- Carries one gearmotor of a mower's drive wheel in the side wall of a plastic housing. The motor hangs inward from this piece alone.
- Datum: motor axis, on the gearbox's front face.
- Gearbox: pilot 25 mm across and 2.5 high; four M4 threads, 8 deep, on a 32 mm circle at 0, 90, 180 and 270 degrees. M4 x 8 screws are used.
- Housing wall: four screw bosses on a 66 mm circle, turned 45 degrees from the gearbox threads, for 4.2 mm screws.
- Outside, a bearing housing is clamped by the same four screws. Its rim, 78.2 mm inside, laps 1.5 mm over this piece's edge and centres on it.
- A rubber ring, 43.5 to 51.5 mm across, seals against each face.
- Torque 8 N m at peak; motor 0.7 kg, its weight about 65 mm inward.
- Everything outside the rings gets wet.
- 20,000 a year.

All the interfaces lie in one plane, so a flat disc does the job, blanked from strip. Stainless 304 is chosen because the outer ring and its screw holes stand in water, where a zinc coating would be cut through at every edge.

The disc is 78 mm across, leaving 0.1 mm all round inside the bearing housing's rim. Its bore of 25.16 mm centres the gearbox. The two shafts are thus lined up through one piece.

At 2 mm thick it leaves 6 mm of an M4 x 8 screw in the gearbox. Peak torque puts 8,000 / (4 × 16) = 125 N on each gearbox screw and 61 N on each outer one.

The gearbox holes, 4.5 mm, leave only 1.2 mm of metal beside the bore. Punched in 2 mm sheet, that web would tear or bulge, so these four are drilled in a jig. The outer holes are 5 mm and are pierced. Both sealing tracks stay free of holes.

The part in OpenSCAD (millimetres):

```openscad
// Motor plate.

$fn = 96;

CLEAR_D = 4.6;
M4_CLEAR = 4.5;
GEAR_PILOT_D = 25;
GEAR_PCD = 32;
PAD_PCD = 66;
PLATE_D = 78;
PLATE_T = 2;

module polar_holes(pcd, d, start = 0) {
    for (i = [0:3])
        rotate(start + i * 90)
            translate([pcd / 2, 0])
                circle(d = d);
}

linear_extrude(PLATE_T)
    difference() {
        circle(d = PLATE_D, $fn = 192);
        circle(GEAR_PILOT_D / 2 + 0.08);
        polar_holes(GEAR_PCD, M4_CLEAR);
        polar_holes(PAD_PCD, CLEAR_D + 0.4, 45);
    }
```
